Behind each of a patrol robot's two camera pods this cover shuts the housing and carries the camera, which is drawn out with it for service. From the pod's axis, the housing's end is 104 mm across, flattened to 90 mm wide with corners rounded to 10 mm; its wall is 3 mm thick. It has four M3 threads at x = ±23, z = ±39.8 mm, and a 1 mm rubber seal that should be squeezed to 0.8 mm. The camera's carrier meets the inside with two M3 threads at x = ±11, z = 10 mm; the lens is held separately at the front. A membrane breather with an M6 thread goes 36 mm below the axis. The pod stands in rain and sun. The yearly need is 120.

The cover has to press a thin seal evenly with only four screws. Those on each side are 80 mm apart, so I use a flat plate of 3.04 mm rather than thin sheet, which would bow between them and let the seal go slack.

Even this plate is too limp for a seal of solid rubber. Squeezed by a fifth, that presses back with about 1.5 MPa, or 4.5 N per mm on the 3 mm wall. Half the plate, as a beam 45 mm wide and 80 mm long, would bow by 5 x 4.5 x 80^4 / (384 x 70000 x 105) = 0.3 mm, more than the 0.2 mm of squeeze, and midway the seal would lose over half of it. So I ask the seal's designer for soft closed-cell sponge rubber, 1 mm thick: at 0.1 MPa or less it bows the plate by only 0.02 mm. But so soft a seal can't stop the screws: tightened hard, they would crush it flat. So an aluminium ring 0.8 mm thick, 3.4 mm inside and 6 mm outside, is glued to the coated plate's inner face round each of the four outer holes. The screws, with threadlocker, clamp plate and rings on to the housing, which leaves the seal at 0.8 mm. To make room for the rings, I also ask for the seal's four holes to be 6 mm wide instead of 3.4 mm.

It is laser-cut from 5052-H32, which stands the weather and needs no tool. The outline is the housing's own, so the edges lie flush.

Six holes of 3.4 mm clear the M3 screws: four into the housing, two into the camera's carrier. The camera therefore comes out with the cover once the four outer screws are undone. The lens is carried in front, so the two inner screws hold only part of its weight. Their holes lie inside the seal, and rain could creep through them into the pod. At the four outer holes, the rings leave only about 1 mm of seal toward the pod's inside. So all six screws go in with sealant under their heads, fresh each time they are undone.

The breather's M6 thread is tapped straight into the plate. Three turns of thread are enough for a part that bears no load. All holes are symmetrical left to right, so the plate fits either pod. It is tumbled to take off the sharp edges, then powder coated with the M6 thread plugged.

The part in build123d (millimetres):

```python
"""Pod back, drawn flat: the pod's axis is the z axis here, y is the brief's z, and the inside face lies at z = 0. The four rings that are glued on to it are left out."""

from math import cos, radians, sin
from build123d import *

Z = Vector(0, 0, 1)
CLEAR = {2: 2.4, 3: 3.4, 4: 4.5, 5: 5.5, 6: 6.6, 8: 9, 10: 10.5}  # clearance holes
POD_R = 52
POD_W = 90
POD_PLATE = 3.04
POD_PORT_R = 46
POD_PORT_ANGLES = (60, 120, 240, 300)
BREATHER_Z = -36


def at(origin, z=Z, x=None):
    """The place whose z axis, and x axis if given, point that way."""
    return Location(Plane(origin=origin, x_dir=x, z_dir=z))


def both_sides(points):
    """The points given, then their mirror images across x = 0 in reverse order."""
    return [*points, *((-p[0], *p[1:]) for p in reversed(points))]


def rods(diameter, starts, along, length, mode=Mode.ADD):
    with Locations(*(at(start, along) for start in starts)):
        Cylinder(diameter / 2, length, align=(Align.CENTER, Align.CENTER, Align.MIN), mode=mode)


def holes(diameter, starts, along, depth):
    rods(diameter, starts, along, depth, Mode.SUBTRACT)


POD_PORTS = [(POD_PORT_R * cos(radians(a)), POD_PORT_R * sin(radians(a))) for a in POD_PORT_ANGLES]
SLED_SCREWS = both_sides([(11, 10)])


def pod_outline(inset=0):
    with BuildSketch() as sketch:
        Circle(POD_R - inset)
        Rectangle(POD_W - 2 * inset, 3 * POD_R, mode=Mode.INTERSECT)
        fillet(sketch.vertices(), 10 - inset)
    return sketch.sketch


with BuildPart() as part:
    extrude(pod_outline(), POD_PLATE)
    holes(CLEAR[3], POD_PORTS + SLED_SCREWS, Z, POD_PLATE)  # all six screws go in with sealant under their heads
    holes(6, [(0, BREATHER_Z)], Z, POD_PLATE)

result = part.part
```
